- The spot of translucent red at the tail of a fishing lure. It also holds two wires together and stops the weight ahead of it from sliding back.
- Datum: the bead's middle, on the centreline between the wires.
- Two 0.8 mm wires run through side by side, 1.61 mm across both. From 1.6 mm behind the middle they spread, each at 14 degrees, into a loop that the bead must seat on.
- Ahead: a weight 7.0 mm across, rear face 2.1 mm from the middle, with a 90 degree countersink 4.6 mm wide at its mouth. The bead centres in it.
- Behind: a hook eye begins 4.7 mm from the middle.
- Load: casting knocks, and wires that press on the bore when a fish pulls 50 N.
- Fresh water, 0 to 50 °C.
- Threaded on by hand, 300,000 a year.

Colour that light shines through, in this quantity, points to injection moulding in red acrylic, which stands water and 50 °C.

A ball suits the countersink, since it centres itself. At 6.2 mm across it touches the 90 degree seat on a circle of about 4.4 mm, just inside the rim. The ends are cut flat at 5.4 mm over all.

The bore is 1.8 mm at the middle, 0.19 mm more than the wire pair. It opens outward with 1 degree of draft, so core pins pull from both sides and the mould parts at the equator. Over the last 0.7 mm each end widens to 2.2 mm, which matches the spreading wires where they leave the bead. Both ends are alike, so nobody has to look which way round it goes.

The weak place is the lip round each mouth, 0.42 mm wide, in a brittle plastic that bears on steel wire.

CAD program (FreeCAD, mm):

```python
"""Red bead."""

from math import radians, sqrt, tan

import FreeCAD as App
import Part
from FreeCAD import Vector

BEAD_D, BEAD_L = 6.2, 5.4
TWIN_BORE, BEAD_DRAFT = 1.8, 1  # takes both legs of the wire
MOUTH_D, MOUTH_L = 2.2, 0.7  # seats on the flare of the loop, either way round

end, throat = BEAD_L / 2, BEAD_L / 2 - MOUTH_L
throat_r = TWIN_BORE / 2 + throat * tan(radians(BEAD_DRAFT))
rim_r = sqrt((BEAD_D / 2) ** 2 - end**2)  # where the ball meets its flat ends

bore = Part.makePolygon([
    Vector(rim_r, 0, -end),
    Vector(MOUTH_D / 2, 0, -end),
    Vector(throat_r, 0, -throat),
    Vector(TWIN_BORE / 2, 0, 0),
    Vector(throat_r, 0, throat),
    Vector(MOUTH_D / 2, 0, end),
    Vector(rim_r, 0, end),
])
ball = Part.Arc(
    Vector(rim_r, 0, end), Vector(BEAD_D / 2, 0, 0), Vector(rim_r, 0, -end)
).toShape()
profile = Part.Face(Part.Wire(bore.Edges + [ball]))
bead = profile.revolve(Vector(0, 0, 0), Vector(0, 0, 1), 360)

result = bead
Part.show(result)
```
